Close the front of a 16 mm air cylinder and carry the gripper's frame. Distances run forward from the tube's front face, which is 30 × 20 mm with M3 threads 11 mm either side of the axis. Two side plates, 16 mm apart inside, begin 5 mm ahead; M4 countersunk screws fix each one 10 mm ahead and 9.5 mm either side of the axis. A 5.96 mm rod slides through, guided by a 6 × 8 × 6 mm bush and sealed by a 6 × 9 × 2 mm U-cup. A 13.2 × 1.5 mm O-ring seals the cover in the bore. At the open end of travel an 8 mm rod eye comes back to 3 mm, and 6.92 mm wide guide shoes to 10 mm. The links beside them spread to 4.6 mm from the axis at 14.5 mm. The piston may come to 8.5 mm inside the bore. Pressure is 7 bar, which is 141 N; 5,000 a year.

One piece of 6061-T6 does both jobs. The nose is milled on bar to 16 mm height, so the plates lie against it, and the spigot and seal groove are turned.

The spigot is 15.92 mm in diameter and 8.5 mm long, with an O-ring groove, and its end is the piston's last stop. The bush goes in from the rear against a shoulder. It passes an 8.2 mm lip, and the U-cup then snaps into a 9 × 2.5 mm groove behind that lip, so no retainer is needed.

A notch 11 mm wide and 5.5 mm deep clears links and shoes, and a 9 mm recess clears the rod eye by 0.5 mm all round.

The M3 heads sit 10 mm down in counterbores, behind the plate screws, so the cover must be screwed on first. Two M3 screws share 141 N, about 14 MPa each. The flange stops 0.2 mm short of the plates' edges. Anodising finishes it, with the threads masked.

The model, in CadQuery:

```python
"""Front cover. x runs rearward from the side plates' rear edges, so the tube's front face is at x = 5."""

import cadquery as cq

WIDTH, HEIGHT = 30, 20
BORE = 16
BREAK, LEAD_IN = 0.3, 0.5
TIE_Y = 11
PLATE_T = 2
SCREW = 4
SCREW_X = -5
SCREW_Y = 9.5
SCREW_SEAT_D = 5.6
GAP = HEIGHT - 2 * PLATE_T
NOSE_L, FLANGE_L, PLATE_PLAY = 9.5, 5, 0.2
TIE_SINK_D = 6.2
TIE_SINK, TIE_HOLE = 10, 3.4  # the cover screws' heads lie behind the plate screws
SPIGOT_D, SPIGOT_L = BORE - 0.08, 8.5
NOTCH_W, NOTCH_DEPTH = 11, 5.5  # room for the links and shoes
RECESS_D, RECESS_X, ROD_WAY = 9, 3, 6.5  # room for the rod eye
BUSH_D = 8
BUSH_L = 6
GLAND_D = 9
GLAND_L = 2.5
GLAND_LIP_D, GLAND_LIP_L = 8.2, 1  # the bush passes this lip, and the U-cup snaps in behind it
ORING_ROOT = 13.6
ORING_W = 2
ORING_LAND = 1.5
SPIGOT_X = FLANGE_L + SPIGOT_L
GLAND_X = SPIGOT_X - GLAND_LIP_L - GLAND_L
BUSH_X = GLAND_X - BUSH_L
SCREW_HOLES = [(SCREW_X, side * SCREW_Y) for side in (-1, 1)]
SPIGOT_OUTSIDE = [
    (FLANGE_L, SPIGOT_D / 2),
    (SPIGOT_X - ORING_LAND - ORING_W, SPIGOT_D / 2),
    (SPIGOT_X - ORING_LAND - ORING_W, ORING_ROOT / 2),
    (SPIGOT_X - ORING_LAND, ORING_ROOT / 2),
    (SPIGOT_X - ORING_LAND, SPIGOT_D / 2),
    (SPIGOT_X - LEAD_IN, SPIGOT_D / 2),
    (SPIGOT_X, SPIGOT_D / 2 - LEAD_IN),
]
GLAND_INSIDE = [
    (-NOSE_L, RECESS_D / 2),
    (RECESS_X, RECESS_D / 2),
    (RECESS_X, ROD_WAY / 2),
    (BUSH_X, ROD_WAY / 2),
    (BUSH_X, BUSH_D / 2),
    (GLAND_X - LEAD_IN, BUSH_D / 2),
    (GLAND_X, GLAND_LIP_D / 2),
    (GLAND_X, GLAND_D / 2),
    (GLAND_X + GLAND_L, GLAND_D / 2),
    (GLAND_X + GLAND_L, GLAND_LIP_D / 2),
    (SPIGOT_X - LEAD_IN, GLAND_LIP_D / 2),
    (SPIGOT_X, GLAND_LIP_D / 2 + BREAK),
]


def turned(outline):
    """The solid inside an outline of (x, radius) corners, revolved about x."""
    points = [(outline[0][0], 0), *outline, (outline[-1][0], 0)]
    return cq.Workplane("XY").polyline(points).close().revolve(360, (0, 0, 0), (1, 0, 0))


flange = cq.Workplane("YZ", origin=(PLATE_PLAY, 0, 0)).rect(WIDTH, HEIGHT).extrude(FLANGE_L - PLATE_PLAY)
nose = cq.Workplane("YZ", origin=(-NOSE_L, 0, 0)).rect(WIDTH, GAP).extrude(NOSE_L + FLANGE_L)
notch = cq.Workplane("YZ", origin=(-NOSE_L, 0, 0)).rect(NOTCH_W, HEIGHT).extrude(NOTCH_DEPTH)

cover = (
    flange.union(nose)
    .union(turned(SPIGOT_OUTSIDE))
    .cut(turned(GLAND_INSIDE))
    .cut(notch)
    .copyWorkplane(cq.Workplane(cq.Plane((-NOSE_L, 0, 0), (0, 1, 0), (-1, 0, 0))))
    .pushPoints([(-TIE_Y, 0), (TIE_Y, 0)])
    .cboreHole(TIE_HOLE, TIE_SINK_D, TIE_SINK, NOSE_L + FLANGE_L)
)
for up in (-1, 1):
    cover = (
        cover.copyWorkplane(cq.Workplane(cq.Plane((0, 0, up * GAP / 2), (1, 0, 0), (0, 0, up))))
        .pushPoints(SCREW_HOLES)
        .cskHole(SCREW, SCREW_SEAT_D, 90, GAP)
    )

result = cover
```
